Design the needle of a disposable connector, which is heated without contact and then pierces a tube's septum.
1. It is bonded into a plastic hub with a bore of 1.35 mm, 12 mm deep. The bore's floor is the datum.
2. An induction coil of 6 turns, 34 mm mean diameter, 27.5 mm long, carrying 16 A at 220 kHz, surrounds the point. The coil's middle is 48 mm from the datum, and the point belongs there.
3. It should take up 16 J in about 5 s, with its hottest spot near 280 °C.
4. It passes through 1.5 mm of sheath and a 3 mm silicone septum. The point ends 8.5 mm past the septum, and the whole opening must then be inside the tube.
5. Piercing pushes along it with up to 20 N.
6. It doses a watery reagent at 0.5 bar.
7. Two are needed a year.

The heating decides the steel. In a non-magnetic grade the skin depth at 220 kHz is about 0.9 mm, so a thin tube hardly heats. Ferritic 430, bought annealed, is magnetic and should take about 3.2 W, or 16 J in 5 s. It must not be cold worked, which would spoil this. The temperature remains to be measured.

The hub's bore fits 18 G tube, 1.3 mm outside with a 0.2 mm wall, with room for glue. The 0.9 mm passage carries the reagent. It is sawn to 48 mm, which puts the point in the coil's middle.

With 36 mm free, it buckles at π² × 200,000 × 0.108/(4 × 36²) = 41 N, twice the piercing load.

The point is ground at 17°. The bevel is then 1.3/tan 17° = 4.3 mm long, and lies wholly past the septum at 8.5 mm.

CAD program (build123d, mm):

```python
"""Needle. Lies along x, its point at the origin and the bevel up."""

import math
from build123d import *

NEEDLE_D, NEEDLE_WALL, NEEDLE_L, NEEDLE_BEVEL = 1.3, 0.2, 48, 17  # 18 G at its largest
CUT = Mode.SUBTRACT
STANDING = (Align.CENTER, Align.CENTER, Align.MIN)
REAR = (1, 0, 0)
FAR = (0, 1, 0)


def both(size):
    return -size / 2, size / 2


def boss(at, way, d, length, mode=Mode.ADD):
    with Locations(Plane(at, z_dir=way)):
        Cylinder(d / 2, length, align=STANDING, mode=mode)


def bore(at, way, d, depth, lead_in=0):
    """A flat-bottomed hole from a face, with a chamfer or countersink at its mouth."""
    boss(at, way, d, depth, CUT)
    if lead_in:
        with Locations(Plane(at, z_dir=way)):
            Cone(d / 2 + lead_in, d / 2, lead_in, align=STANDING, mode=CUT)


def outline(points, plane=Plane.XY):
    with BuildSketch(plane) as sketch:
        Polygon(*(points if signed_area(points) > 0 else points[::-1]), align=None)
    return sketch.sketch


def signed_area(points):
    return sum(a[0] * b[1] - b[0] * a[1] for a, b in zip(points, points[1:] + points[:1])) / 2


def web(points, y, mode=Mode.ADD):
    """Extrudes (x, z) points between two y."""
    extrude(outline(points, Plane.XZ.offset(-min(y))), abs(y[1] - y[0]), dir=FAR, mode=mode)


run = NEEDLE_D / math.tan(math.radians(NEEDLE_BEVEL))
with BuildPart() as part:
    boss((0, 0, 0), REAR, NEEDLE_D, NEEDLE_L)
    bore((0, 0, 0), REAR, NEEDLE_D - 2 * NEEDLE_WALL, NEEDLE_L)
    web([(-run / 2, -NEEDLE_D), (1.5 * run, NEEDLE_D), (-run / 2, NEEDLE_D)], both(2 * NEEDLE_D), CUT)

result = part.part
```
